Electronics and a drive sit behind the backrest of a traction chair and need a removable housing; separate vented plates will close its top and bottom. All depths count from the rear faces of the frame's spars. A steel tray 250 mm wide offers M4 threads in its side lips, 20 mm deep, at 45 and 265 mm above the lower of two guide plates. Those plates leave 360 mm between them. The drive reaches 139 mm deep. Tubes pass outside, from 47 to 93 mm deep, their inner edges 127.5 mm from the centre line. On the far side the patient's hand switch, 34 mm wide, parks by its magnet, and its lead enters through a grommet for a 16 mm hole in a 2 mm wall. Build 60 a year.

The magnet asks for steel, and the shape is a plain channel, so I laser-cut and fold 2 mm S235. Two bends make the back and both sides, and the end plates are welded in before coating.

Inside, it is 250 mm wide to go over the tray's lips. That makes 254 mm outside, only 0.5 mm from the tubes on each side, so the folds must be held closely. Over a tray of 250 mm that leaves no clearance, and once both are coated the housing binds on the lips. The tubes leave no room to widen it, and the grommet needs the 2 mm wall, so I ask the tray's designer to fold the tray 249 mm wide. That gives 0.5 mm on each side, less the coats, and the tray's welds to the spars bridge the same gap. Its 356 mm length leaves 2 mm at each guide plate.

The sides run from 10 to 215 mm deep. This clears the drive and gives a flat wall behind the tubes, where the hand switch parks 165 mm deep. The 16 mm lead hole lies below it at the same depth.

Four 4.5 mm holes take M4 screws from the sides, so the whole housing pulls off rearward for service.

The model, in build123d:

```python
"""Rear box. It lies on its back: z runs forward from the back's outer face, y up from mid-height, and -x is the far side.

In the sizes below, u is the brief's depth less 40, and v is the height above the lower guide plate plus 75.
"""

import math
from build123d import *

X, Y, Z = Vector(1, 0, 0), Vector(0, 1, 0), Vector(0, 0, 1)
SIDES = (-1, 1)
CLEAR = {3: 3.4, 4: 4.5, 5: 5.5, 6: 6.6, 8: 9, 10: 11, 12: 13.5}
SPAR = (100, 50, 5)
SPAR_Y = 150
SPAR_IN = SPAR_Y - SPAR[1] / 2
LINK_PORT_D = 16
BOX_U, BOX_V, BOX_T, BOX_SCREW_U, BOX_SCREWS = (-30, 175), (77, 433), 2, -20, (120, 340)
HAND_SWITCH_AT = (125, 260)
HAND_PORT_V = 130


def at(x, y, z, up=Z, along=None):
    """A place whose z axis points along up and whose x axis points along along."""
    if along is None:
        along = Y * up.X if abs(up.X) > 0.9 else X
    return Plane((x, y, z), along, up).location


def polar(length, degrees):
    return Vector(length * math.cos(math.radians(degrees)), length * math.sin(math.radians(degrees)))


def outline(points, radius=0, plane=Plane.XY):
    """A polygon; a third number at a corner is its own radius."""
    face = Face(Wire.make_polygon([p[:2] for p in points]))
    for point in points:
        if r := point[2] if len(point) > 2 else radius:
            face = face.fillet_2d(r, [face.vertices().sort_by_distance(point[:2])[0]])
    return plane * (face if face.normal_at().Z > 0 else -face)


def half_section(points):
    return outline(points, plane=Plane.XZ)


def pierce(places, profile):
    """Cuts a round hole of that half section at each place, into the face whose normal is the place's z."""
    tool = Solid.revolve(half_section(profile), 360, Axis.Z)
    with Locations(*places):
        add(tool, mode=Mode.SUBTRACT)


def drilled(places, d, depth, blind=False):
    pierce(places, [(0, 0), (d / 2, 0), (d / 2, -depth), (0, -depth - 0.3 * d * blind)])


def sheet_path(start, heading, runs, t):
    """Section of a folded sheet: runs are straight lengths and (angle, inner radius) bends; the metal lies to the left."""
    point, right, left = Vector(*start), [], []
    for run in runs:
        side = polar(t, heading + 90)
        if isinstance(run, tuple):
            angle, radius = run
            reach = radius + t if angle > 0 else -radius
            centre = point + polar(reach, heading + 90)
            arc = lambda r: Edge.make_three_point_arc(*(centre - polar(r, heading + 90 + angle * f) for f in (0, 0.5, 1)))
            right.append(arc(reach))
            left.append(arc(reach - t))
            heading += angle
            point = centre - polar(reach, heading + 90)
        else:
            end = point + polar(run, heading)
            right.append(Edge.make_line(point, end))
            left.append(Edge.make_line(point + side, end + side))
            point = end
    ends = [Edge.make_line(right[0] @ 0, left[0] @ 0), Edge.make_line(right[-1] @ 1, left[-1] @ 1)]
    return Plane.XZ * Face(Wire(right + left + ends))


def channel_path(width, leg, t):
    """A channel that stands open toward +z, with its back on z = 0."""
    return (-width / 2, leg), -90, [leg - 2 * t, (90, t), width - 4 * t, (90, t), leg - 2 * t], t


BOX_PATH = channel_path(2 * (SPAR_IN + BOX_T), BOX_U[1] - BOX_U[0], BOX_T)
BOX_MID = sum(BOX_V) / 2

with BuildPart() as box:
    extrude(sheet_path(*BOX_PATH), (BOX_V[1] - BOX_V[0]) / 2, both=True)
    drilled([at(s * (SPAR_IN + BOX_T), v - BOX_MID, BOX_U[1] - BOX_SCREW_U, X * s) for s in SIDES for v in BOX_SCREWS], CLEAR[4], BOX_T)
    drilled([at(-SPAR_IN - BOX_T, HAND_PORT_V - BOX_MID, BOX_U[1] - HAND_SWITCH_AT[0], -X)], LINK_PORT_D, BOX_T)

result = box.part
```
